Under the plate carrier of a bench washer, this part must send a spilt plate (29 ml) out at the front, never on to the base or drives. With x from the machine's left, y from its front and z from the underside of its base, it rests on four posts at z 6, y 45 and 165: those at x 200 have M4 threads, those at x 468 pass 3.9 mm screws up into the case's lugs, which need 0.5 mm of play for thermal growth. It catches drips over x 146 to 461 and y 25 to 165, lies between a partition at x 135 and a flange at x 493, and between the case at y 7 and rod supports at y 196, must overhang the base's front edge at y 14, and passes under a moving bracket at z 15; 1,000 a year, wiped with 70% ethanol.

Liquid has to have one way out, so this is a tray with three lips and an open front. It is laser-cut from 1.5 mm steel, folded, and powder coated against buffer and ethanol.

The lips at the left, right and rear stand 6 mm above the floor. Their tops lie at z 13.5, which leaves 1.5 mm under the moving bracket. The front edge is folded down to z 0, level with the base's underside. Its outer face is at y 8, 6 mm ahead of the base, so drops fall clear of it.

The tray measures 348 x 181 mm and reaches past the carrier's sweep on all sides. The folds stop 4 mm short of the corners so that they don't collide; the two rear corners need sealant at assembly.

Holes of 4.5 mm take the M4 screws. At the case's lugs the holes are 5 mm, which gives a 3.9 mm screw 0.55 mm of play all round.

The floor is level, so liquid stands round the four screws until it is wiped up. Between bare metal faces it would seep through the holes and run out over the posts on to the base. So before the tray goes down, the top of each post gets a thin ring of the corners' sealant round its bore; what still enters a hole leaves through the post, under the machine. At the lugs' posts, sealant that squeezes into the bore is wiped out before it sets, so that the screws keep their play.

The part in OpenSCAD (millimetres):

```openscad
// Deck. The bay's floor, a tray with lips on three sides: spills leave over its front edge, ahead of the base.
// Here z starts at the bench, 24 mm (RIM) below the underside of the base.

$fn = 96;

RIM = 24;
EAR_X = 468;
THIN = 1.5;
POST_H = 6;
EAR_PLAY = 5;
DECK_Z = RIM + POST_H + THIN;
DECK_X = [138, 486];
DECK_Y = [8, 189];
DECK_LIP = 6;
DECK_CORNER = 4;
DECK_POSTS = [for (y = [45, 165]) [200, y]];
EAR_POSTS = [for (y = [45, 165]) [EAR_X, y]];
CLEAR_4 = 4.5;

function way(a, b) = (b - a) / norm(b - a);
function left_of(a) = [-a.y, a.x];

// One side of a bent sheet, with right-angled bends: s is 1 for the left side, -1 for the right.
function side(t, r, middle, s) =
    let (n = len(middle) - 1, steps = $fn / 4)
    [
        middle[0] + left_of(way(middle[0], middle[1])) * s * t / 2,
        for (i = [1 : n - 1])
            let (
                a = way(middle[i - 1], middle[i]),
                b = way(middle[i], middle[i + 1]),
                turn = a.x * b.y - a.y * b.x,
                centre = middle[i] + (b - a) * (r + t / 2),
                radius = r + t / 2 - s * turn * t / 2
            )
            for (k = [0 : steps])
                centre + radius * (a * sin(90 * k / steps) - b * cos(90 * k / steps)),
        middle[n] + left_of(way(middle[n - 1], middle[n])) * s * t / 2
    ];

// The section of a sheet t thick along its middle line, with inside radius r.
module bent(t, r, middle) {
    left = side(t, r, middle, 1);
    right = side(t, r, middle, -1);
    polygon(concat(left, [for (i = [len(right) - 1 : -1 : 0]) right[i]]));
}

// A section in y and z, drawn out from start to end along x.
module prism_x(start, end) {
    translate([start, 0, 0])
        rotate([90, 0, 90])
            linear_extrude(end - start)
                children();
}

// A section in x and z, drawn out from start to end along y.
module prism_y(start, end) {
    translate([0, end, 0])
        rotate([90, 0, 0])
            linear_extrude(end - start)
                children();
}

// Holes through a sheet whose middle is at height z.
module holes(z, points, d) {
    for (p = points)
        translate([p.x, p.y, z])
            cylinder(d = d, h = 4 * THIN, center = true);
}

z = DECK_Z - THIN / 2;
lip = DECK_Z + DECK_LIP;
x0 = DECK_X[0];
x1 = DECK_X[1];
y0 = DECK_Y[0];
y1 = DECK_Y[1];
t = THIN / 2;

difference() {
    union() {
        prism_x(x0 + DECK_CORNER, x1 - DECK_CORNER)
            bent(THIN, THIN, [[y0 + t, RIM], [y0 + t, z], [y1 - t, z], [y1 - t, lip]]);
        prism_y(y0 + DECK_CORNER, y1 - DECK_CORNER)
            bent(THIN, THIN, [[x0 + t, lip], [x0 + t, z], [x1 - t, z], [x1 - t, lip]]);
    }
    // A ring of sealant on each post's top keeps what enters these holes off the base
    holes(z, DECK_POSTS, CLEAR_4);
    holes(z, EAR_POSTS, EAR_PLAY);
}
```
